We need the piece that anchors the battery packs to their tray in a tracked robot. Two lie across the tray, one under each end of the packs; 120 a year.

Datum: the robot's middle, on the tray's top face, x lengthwise, y across. The tray is 5 mm steel plate. Two packs of 56 kg stand side by side. Their foot plates are 6 mm thick and end at x = 430, with 11 mm holes at x = 410 and y = ±98 and ±198. The pack bodies end at x = 380.

Keep clear of the sills at y = ±237 and of a drain hole whose edge is at x = 440. The packs may stand at most 20 mm above the tray, or their handles touch the box overhead.

The robot climbs 30°, so the packs push along x with 550 N over both pieces. Water gets in and must run off beneath the packs.

The tray is too thin to hold a thread: 5 mm is little more than three turns of M10. So the packs need a thicker strip under their feet, and flat bar of 40 x 15 mm in S235 gives it with nothing but a saw, a drill and a tap. It is welded to the tray and painted with it.

The 15 mm height lets an M10 x 20 screw, less the 6 mm foot, engage 14 mm. It also lifts the packs so that water runs to the drains, and stays under the 20 mm allowed. The 40 mm width leaves 15 mm of steel beside each thread and ends flush with the feet at x = 430, 10 mm from the drain.

Length is 450 mm, which leaves 12 mm to each sill for welding. Four M10 threads go right through at y = ±98 and ±198. The load of 275 N on each rail is small for four such screws.

CAD program (CadQuery, mm):

```python
"""Battery rail. The origin is the middle of its underside, which lies on the tray at x = 410 or -410 from the robot's middle."""

import cadquery as cq

HULL_Y = 270
HULL_T = 8
HULL_IN = HULL_Y - HULL_T
RAIL = (40, 15)
SILL = (970, 25, 10)
BATTERY_Y = 148
BATTERY_FOOT_Y = 50

result = (
    cq.Workplane("XY")
    .rect(RAIL[0], 2 * (HULL_IN - SILL[1] - 12))
    .extrude(RAIL[1])
    .pushPoints([(0, side * BATTERY_Y + y) for side in (-1, 1) for y in (-BATTERY_FOOT_Y, BATTERY_FOOT_Y)])
    .circle(10 / 2)
    .cutThruAll()
)
```
